We need the part that permanently closes a 24 V overload breaker. Its case, in glass-filled PBT, is open at the top and back.

Datum: x 0 at the back of the case's bezel, outward positive; z 0 at the case's underside; sizes in mm.
- Case rim: z 11, 14 wide outside, 12 inside, back to x -39.
- Bezel to complete: x 0 to 1.5, 20 wide.
- Button collar to complete: ellipses centred on z 6.1, 19 x 16 at x 1.2, 17.5 x 14.5 at x 2.8, 9 x 9 at x 3.2.
- The body enters a wall window ending at z 12.35. Its side notches are 18.6 across and end at z 11.3. The wall ends at z 15.1.
- The button slides below, its top at z 10.85.
- Terminals leave at the back, tops at z 1.8.
- A live blade snaps up at about 145 °C. Stop it at x -14.1, z 8.24; its tip then reaches 8.5.

The case bears finger loads. UL 94 V-0. Yearly need: 50,000.

A live blade at 145 °C touches this part, so it needs a V-0 plastic that stays stiff when hot. PBT-GF30 V0 does that and can be welded ultrasonically to the PBT case. Every feature draws along z, so an open-and-shut mould is enough.

The plate is 1.2 mm thick. Its top at z 12.2 leaves 0.15 mm to the window's edge, and its underside clears the button by 0.15 mm. At the front it carries the upper part of bezel and collar. The bezel rises to z 14.6, which hides the window's edge by 2.25 mm, and its 20 mm width covers the notches.

A back wall hangs down to z 2.1, 0.3 mm above the terminals, and closes the case's open back. A stop 4 mm wide and 1 mm thick reaches down to z 8.24 to catch the blade.

Two lips, 18 mm long and 1.5 mm deep, locate the lid with 0.05 mm of play at each case wall. They end about 1 mm above the lifted blade's tip.

The part in CadQuery (millimetres):

```python
"""Breaker lid."""

import cadquery as cq

DRAFT = 0.5
SNAP_PLAY = 0.1
PLAY = 0.15
BEZEL_W, BEZEL_H, BEZEL_T = 20, 17, 1.5
GUARD = [(1.2, 19, 16), (2.8, 17.5, 14.5), (3.2, 9, 9)]  # the collar round the button: x, width, height
CASE_L, CASE_W, CASE_H, CASE_WALL, FLOOR = 39, 14, 11, 1, 1.2
ROOM_W, AXIS_Z = CASE_W - 2 * CASE_WALL, (CASE_H + FLOOR) / 2
LIP_X, LIP_L, LIP_T, LIP_H, STOP_W = -19, 18, 1, 1.5, 4
LIFT = 8
CONTACT_H = 2.3
CONTACT_X = -14
TERMINAL_T = 0.6
TERMINAL_TOP = FLOOR + TERMINAL_T
BLADE_T = 0.1
BLADE_ARM = 12.5
BLADE = cq.Location((CONTACT_X - BLADE_ARM, 0, TERMINAL_TOP + 2 * CONTACT_H))
LIFTED = BLADE * cq.Location((0, 0, 0), (0, 1, 0), -LIFT) * cq.Location((BLADE_ARM, 0, BLADE_T))


def breaker_shell(body, bezel):
    """Body and bezel, drafted from the seam between case and lid to the given heights."""
    shell = cq.Workplane("XY")
    for x0, width, height in ((-CASE_L, CASE_W, body), (0, BEZEL_W, bezel)):
        shell = shell.union(
            cq.Workplane("XY", origin=(x0, 0, CASE_H))
            .rect(BEZEL_T - x0, width, centered=(False, True))
            .extrude(height - CASE_H, taper=DRAFT)
        )
    return shell


def guard():
    """The lid's share of the collar round the button."""
    collar = cq.Workplane("YZ", origin=(0, 0, AXIS_Z))
    for x, width, height in GUARD:
        collar = collar.workplane(offset=x - collar.plane.origin.x).ellipse(width / 2, height / 2)
    above_seam = cq.Workplane("XY", origin=(0, 0, CASE_H)).rect(2 * BEZEL_W, 2 * BEZEL_W).extrude(BEZEL_H)
    return collar.loft(ruled=True).intersect(above_seam)


lid = breaker_shell(CASE_H + FLOOR, AXIS_Z + BEZEL_H / 2).union(guard())

# back wall, which stops short of the terminals
lid = lid.union(
    cq.Workplane("XY", origin=(-CASE_L, 0, CASE_H))
    .rect(FLOOR, ROOM_W - SNAP_PLAY, centered=(False, True))
    .extrude(TERMINAL_TOP + 2 * PLAY - CASE_H, taper=DRAFT)
)

# stop for the snapped blade
stop_x, _, stop_z = LIFTED.toTuple()[0]
lid = lid.union(
    cq.Workplane("XY", origin=(stop_x - LIP_T / 2, 0, CASE_H))
    .rect(LIP_T, STOP_W)
    .extrude(stop_z - CASE_H, taper=DRAFT)
)

# lips that locate the lid; the shear bead of 0.3 on them, which melts in the weld, is left out
lid = lid.union(
    cq.Workplane("XY", origin=(LIP_X, 0, CASE_H - LIP_H / 2))
    .rarray(1, ROOM_W - SNAP_PLAY - LIP_T, 1, 2)
    .box(LIP_L, LIP_T, LIP_H)
)

result = lid
```
